The top of a drum stand's centre post is an open, sawn tube end right under the drum. Close it, so that rain stays out and a badly placed drum shell meets nothing hard.

Measured from the post's end: the tube is 29 mm across outside. Inside are four flat lands, each 13 mm wide, 16.8 mm apart both ways. Between them the bore reaches out to 25.2 mm across. A screw's point comes through the wall below, in a hole whose upper edge is 9 mm down. Stay within 10 mm above the end, to keep clear of the drum.

It should go in by hand and stay in when the stand is carried upside down. There is no other load. 2,000 a year, outdoors.

A soft cap that holds by its own squeeze needs no fastener, so I mould it in TPE.

The shank is a 17.6 mm square, 0.4 mm larger a side than the space between the lands. It goes 7.5 mm deep, which stops 1.5 mm above the screw's hole. One barb, 0.7 mm proud of the lands on each side, sits 3 mm down. Its 10° slope leads it in, and its shoulder resists pulling out.

Outside is a low dome, 27 mm across and 5 mm high, which covers the bore and stays well within the 10 mm allowed.

The plug is hollow from below, with walls of about 1.5 mm round the shank and 2 mm over the hollow. This lets the shank give as it is pushed in, and lessens sinking. The dome's rim is solid, up to 3.6 mm thick beside the shank, and may still sink a little there, which harms only its looks. One degree of draft frees the core and the shank from the mould. The barb stands 0.35 mm out from the shank, and springs out of the mould once the core is drawn.

The model, in FreeCAD:

```python
"""Post plug."""

import math

import FreeCAD as App
import Part
from FreeCAD import Vector

EDGE = 0.5
POST_FLATS = (16.8, 16.8)
PLUG_RIM = 1.5
POST_PLUG_SHANK = 7.5
PLUG_WALL = 1.5
WALL = 2
DRAFT = 1
SQUEEZE, BARB, BARB_L, BARB_SLOPE = 0.4, 0.7, 3, 10  # squeeze and barb are a side, beyond the lands
POST_PLUG_D = 27
POST_PLUG_H = 5


def bore_block(z, length, grow, taper):
    """A block that bears on the flats of a bore, narrowing from z along length."""
    x, y = (size / 2 + grow for size in POST_FLATS)
    inset = abs(length) * math.tan(math.radians(taper))
    (z1, x1, y1), (z2, x2, y2) = sorted([(z, x, y), (z + length, x - inset, y - inset)])
    # a wedge narrows along Y, so it is stood up
    wedge = Part.makeWedge(-x1, z1, -y1, -y2, -x2, x1, z2, y1, y2, x2)
    return wedge.rotated(Vector(0, 0, 0), Vector(1, 0, 0), 90)


d = POST_PLUG_D
height = POST_PLUG_H
shank = POST_PLUG_SHANK

# the crown is a sphere, level at the top
rise = height - PLUG_RIM
radius = ((d / 2) ** 2 + rise**2) / (2 * rise)
crown = Part.makeSphere(radius, Vector(0, 0, height - radius))

dome = Part.makeCylinder(d / 2, 2 * height).common(crown)
hollow = bore_block(-shank, shank + height, SQUEEZE - PLUG_WALL, DRAFT).common(
    crown.translated(Vector(0, 0, -WALL))
)

stem = bore_block(0, -shank, SQUEEZE, DRAFT)
end_edges = [edge for edge in stem.Edges if edge.BoundBox.ZMax < -shank + EDGE]
plug = dome.fuse(stem.makeChamfer(EDGE, end_edges))
for z in range(BARB_L, int(shank) - BARB_L, 2 * BARB_L):
    plug = plug.fuse(bore_block(-z, -BARB_L, BARB, BARB_SLOPE))

result = plug.cut(hollow).removeSplitter()
Part.show(result)
```
